Five identical pins in each dredging robot, 300 a year, join forks to eyes: four at the ends of the lift cylinders, one at the tail. A cylinder's fork has two 8 mm plates 30 mm apart with reamed 16 mm holes, and the eye between them is 25 mm wide. The tail's plates are 26 mm apart. A cylinder pulls with up to 7.8 kN; when it pushes, the machine's own weight limits it to less. On the fork's outer face, the datum, lies a 4 mm keeper plate whose straight edge passes 5 mm from the pin's axis; it must stop the pin from sliding out. Silty fresh water, and joints that come apart for service.

Bending decides the diameter, because the eye doesn't fill its fork. The fork's plates act 19 mm from the middle and each half of the eye 6.25 mm, so 3.9 kN × 12.75 mm = 50 N m. On 16 mm that is about 125 MPa, against some 210 for stainless 304, which also won't rust fast in the hole.

The pin is turned to 15.95 mm, to slide in a reamed hole. A groove 4.4 mm wide and 9.6 across at its root takes the keeper with 0.2 mm of play on each face. It lies at the fork's outer face, where the pin carries no bending.

Beyond the keeper nearly 5 mm of full diameter remains to pull on, and then a 1 mm chamfer. Inward the pin reaches 49 mm, 3 more than the wider fork, so one length of 59 mm serves all five places. A taper 2 mm long leads the inner end in.

CAD program (FreeCAD, mm):

```python
"""Eye pin."""

import FreeCAD as App
import Part
from FreeCAD import Vector

LINER = 4
THICK = 8
PLAY = 0.05  # off a pin that turns or slips in a reamed hole
FORK_GAP = 30
PIN_D = 16
KEEPER_GRIP = 3


def half_section(*points):
    """Radius and height of a turned outline."""
    outline = [Vector(x, 0, z) for x, z in points]
    return Part.Face(Part.makePolygon(outline + outline[:1]))


def pin_groove(d):
    """Root diameter, width and lower flank of the keeper's groove; z = 0 is the fork's outer face."""
    return d - 2 * KEEPER_GRIP - 0.4, LINER + 0.4, -0.2


PIN_LOW, PIN_HIGH = -FORK_GAP - 2 * THICK - 3, 10
d = PIN_D

r, (root, wide, flank) = (d - PLAY) / 2, pin_groove(d)
pin = half_section(
    (0, PIN_LOW), (r - 1, PIN_LOW), (r, PIN_LOW + 2),
    (r, flank), (root / 2, flank), (root / 2, flank + wide), (r, flank + wide),
    (r, PIN_HIGH - 1), (r - 1, PIN_HIGH), (0, PIN_HIGH),
).revolve(Vector(0, 0, 0), Vector(0, 0, 1), 360)

result = pin
Part.show(result)
```
